Inside a wheel motor, a stator with an 84 mm bore has to be held on a fixed axle against 35 N m of torque. Counted from the stator's middle, inboard positive, its core reaches from −14 to 14 mm; the axle has a knurled seat of 22.06 mm from −22.5 to 8 mm, ending at a 26 mm collar, and motor leads leave that collar through a 7 mm hole centred at 12.5 mm and run straight out to the coils. Room on the outboard side ends at −20 mm, the wheel is sealed, low mass matters because it is unsprung, and 800 are made a year.

Torque is no problem for the disc itself: 35 N m is 830 N at the stator's bore. What matters is grip, heat and mass, so I turn it from 6061, which also leads the coils' heat to the axle.

It sits on the axle from −16 to 8 mm and stops against the collar. Ending at 8 mm keeps it clear of the lead hole, which begins at 9 mm. The stator is therefore carried on 22 of its 28 mm.

A rim 2 mm thick and 89 mm across stands at the outboard end, and the stator is pushed against it. The seat is knurled to 84.08 mm for a press fit. Bore and seat are cut in one chucking, so the air gap stays even. Six 16 mm holes on a 28 mm radius take out mass and leave 6 mm of metal under the stator.

CAD program (build123d, mm):

```python
"""Stator carrier."""

from build123d import *

STATOR_HALF = 14
STATOR_BORE_R = 42
CARRIER_Z = (-16, 8)
CARRIER_HOLES = (6, 28, 16)
STATOR_SEAT = 84.08


def outline(points, plane=Plane.XY):
    """A face through the points; a third number rounds that corner."""
    with BuildSketch(plane) as sketch:
        Polygon(*[p[:2] for p in points], align=None)
        for p in points:
            if len(p) > 2:
                fillet(sketch.vertices().sort_by_distance((p[0], p[1], 0))[0], p[2])
    return sketch.sketch


def turned(points):
    """Half section (r, z) of a round piece; a third number is a chamfer on that corner, or a fillet if it is negative."""
    out = []
    for before, p, after in zip(points[-1:] + points, points, points[1:] + points[:1]):
        here = Vector(*p[:2])
        if len(p) > 2 and p[2] > 0:
            out += [tuple(here + (Vector(*q[:2]) - here).normalized() * p[2])[:2] for q in (before, after)]
        else:
            out.append((*p[:2], *[-r for r in p[2:]]))
    return out


def half_section(points):
    return outline(points, Plane.XZ)


def carrier_profile():
    low, high = CARRIER_Z
    return turned([(11, low, 0.5), (STATOR_BORE_R + 2.5, low, 0.3), (STATOR_BORE_R + 2.5, -STATOR_HALF), (STATOR_SEAT / 2, -STATOR_HALF), (STATOR_SEAT / 2, high, 1), (11, high, 0.5)])


count, r, d = CARRIER_HOLES
with BuildPart() as carrier:
    revolve(half_section(carrier_profile()), Axis.Z)
    with PolarLocations(r, count):
        Hole(d / 2)

result = carrier.part
```
